The front of the dispenser's head is a lit sign with a push button in it. LEDs inside should make it glow evenly, without visible spots.

The datum is the head's centre, in the seam plane with the black body behind. The body's front outline is a keystone: 91 wide at its foot, 58 below centre; sides leaning out 10°; an arch of 98 radius peaking 58 above centre; corners of 14 radius. The LED strip lies on the body in a ring 62 x 86 outside and 3 high, and shines sideways. Two 4.2 mm tapping screws come from behind at x = ±43, 14 above centre. There the body has wells 8.8 wide and 4 deep, and 11 mm of each screw stands out of the well's floor.

The button is 2 below centre: 19 mm barrel, 26 mm bezel, 22 mm nut. It reaches 27 mm behind its bezel, through the LED ring and into a pocket in the body's front, 38.7 wide, 51.4 high and 27.5 deep about the centre. A dark decal, 0.4 mm thick, is stuck on the front round the button, under its bezel, and covers nearly all of the flat face. People push against the front with up to 100 N. 1,500 a year.

Polycarbonate in a diffusing white grade spreads the LEDs' light and is tough enough for people leaning on it. It is injection moulded, since the screw bosses have to be part of it.

The outline matches the body's at the seam. A 3 mm drafted skirt, a bevel 7 mm inward and a flat face bring the depth to 12 mm, with walls of 2.5 mm. That leaves 9.5 mm inside for the 3 mm strip and for light to spread sideways to the bevel, which the decal leaves clear.

Two 8.4 mm bosses run from the inner face to 4 mm beyond the seam. They enter the body's wells, so they locate the cover and bear on the wells' floors. Their tapered pilot holes, about 3.6 mm, are 13.5 mm deep for 11 mm of screw. The boss roots have a 0.8 mm radius. The button's hole is 19.2 mm.

The model, in CadQuery:

```python
"""Head cover."""

import math
import cadquery as cq

BOTH = (-1, 1)
HEAD_TOP, HEAD_LOW, HEAD_ARCH, HEAD_FOOT, HEAD_LEAN, HEAD_CORNER = 58, 58, 98, 45.5, 10, 14
WALL = 2.5
ROOT_R = 0.8
DRAFT = math.tan(math.radians(1))
COVER_H, COVER_SKIRT, BEVEL = 12, 3, 7
BUTTON_DROP = 2
COVER_SCREWS = [(s * 43, 14) for s in BOTH]
BOSS_D = 8.4
BOSS_L = 4
PILOT = 3.6
BUTTON_D = 19


def keystone(inset):
    """The head's outline, an arch over two leaning sides, set in by inset."""
    lean, low, high = math.radians(HEAD_LEAN), inset - HEAD_LOW, 3 * HEAD_TOP
    foot = HEAD_FOOT - inset / math.cos(lean) + inset * math.tan(lean)
    top = foot + high * math.tan(lean)
    return (
        cq.Sketch()
        .polygon([(-foot, low), (foot, low), (top, low + high), (-top, low + high), (-foot, low)])
        .push([(0, HEAD_TOP - HEAD_ARCH)])
        .circle(HEAD_ARCH - inset, mode="i")
        .reset()
        .vertices()
        .fillet(HEAD_CORNER - inset)
        .reset()
    )


def keystone_loft(*levels):
    """A solid through outlines given as (z, inset)."""
    outlines = [keystone(inset).moved(cq.Location(cq.Vector(0, 0, z))) for z, inset in levels]
    return cq.Workplane("XY").placeSketch(*outlines).loft(ruled=True)


def cover_form(wall=0):
    """The cover as a solid: a short skirt, a bevel and the flat face; with a wall, the room inside it."""
    skirt = COVER_SKIRT - wall / 3
    return (
        keystone_loft((0, wall), (skirt, wall + 2 * skirt * DRAFT), (COVER_H - wall, BEVEL + wall / 2))
        .faces(">Z")
        .edges()
        .fillet(3.5 - wall)
    )


def screw_cones(r1, r2, length):
    """Upright cones at the cover's screws, from the bosses' free ends."""
    cone = cq.Solid.makeCone(r1, r2, length)
    return (
        cq.Workplane("XY", origin=(0, 0, -BOSS_L))
        .pushPoints(COVER_SCREWS)
        .eachpoint(lambda loc: cone.moved(loc), useLocalCoordinates=True)
    )


length = BOSS_L + COVER_H - WALL
cover = (
    cover_form()
    .cut(cover_form(WALL))
    # bosses for tapping screws
    .union(screw_cones(BOSS_D / 2, BOSS_D / 2 + length * DRAFT, length))
    .cut(screw_cones(PILOT / 2 + 0.05, PILOT / 2 - 0.08, length))
)

# the bosses' roots, on the ceiling
cover = (
    cover.edges("%CIRCLE")
    .filter(
        lambda e: e.IsClosed()
        and abs(e.Center().z - (COVER_H - WALL)) < 0.01
        and e.radius() > BOSS_D / 2
    )
    .fillet(ROOT_R)
)

button_hole = (
    cq.Workplane("XY", origin=(0, -BUTTON_DROP, COVER_H))
    .circle((BUTTON_D + 0.2) / 2)
    .extrude(-2 * WALL)
)
result = cover.cut(button_hole)
```
